- A pull for the sliding table of a bench heat press, used with a bare hand many times a day.
- Datum: the drawer's front face, midway between the two screws.
- Mounting: M5 screws come through the 3 mm sheet from behind, 45 mm to each side, and stand 9 mm out of the face.
- The flat face extends 14 mm above the screws and 19 mm below them. Nothing limits the handle in front.
- Load: the drawer's two runners each have a detent that lets go at 15 N; sliding friction comes on top.
- Hands may be warm and dusty; the heater doesn't touch this part.
- Yearly need: 3,000.

Fingers must fit behind the bar, so I make a plain bow that stands its middle line 43 mm off the drawer. That leaves 36.5 mm behind the bar and 77 mm between the legs; a large hand pulls with three fingers.

The section is an ellipse, 13 mm wide and 22 mm high, which fills the hand and has no edges. Bakelite suits a solid section this thick, because it cures in the mould and doesn't sink as a thick thermoplastic would. The mould opens along the height and parts at the ellipse's widest line, so the shape releases without added draft. A slide forms the two feet.

Brass M5 inserts, 7 mm across and 12 mm long, are moulded in, since threads in bakelite itself would chip. They leave 3 mm of wall at the thinnest place. The bends have a 14 mm radius.

The part in CadQuery (millimetres):

```python
"""Handle."""

import cadquery as cq

HANDLE_PITCH = 90
HANDLE_OUT = 43
HANDLE_W = 13
HANDLE_H = 22
HANDLE_R = 14
INSERT_D = 7
INSERT_L = 12
SIDES = (-1, 1)

x = HANDLE_PITCH / 2
path = (
    cq.Workplane("XY")
    .moveTo(-x, 0)
    .lineTo(-x, -HANDLE_OUT + HANDLE_R)
    .tangentArcPoint((-x + HANDLE_R, -HANDLE_OUT), relative=False)
    .lineTo(x - HANDLE_R, -HANDLE_OUT)
    .tangentArcPoint((x, -HANDLE_OUT + HANDLE_R), relative=False)
    .lineTo(x, 0)
    .wire()
)

handle = (
    cq.Workplane("XZ")
    .center(-x, 0)
    .ellipse(HANDLE_W / 2, HANDLE_H / 2)
    .sweep(path)
)

inserts = (
    cq.Workplane("XZ")
    .pushPoints([(s * x, 0) for s in SIDES])
    .circle(INSERT_D / 2)
    .extrude(INSERT_L)
)

result = handle.cut(inserts)
```
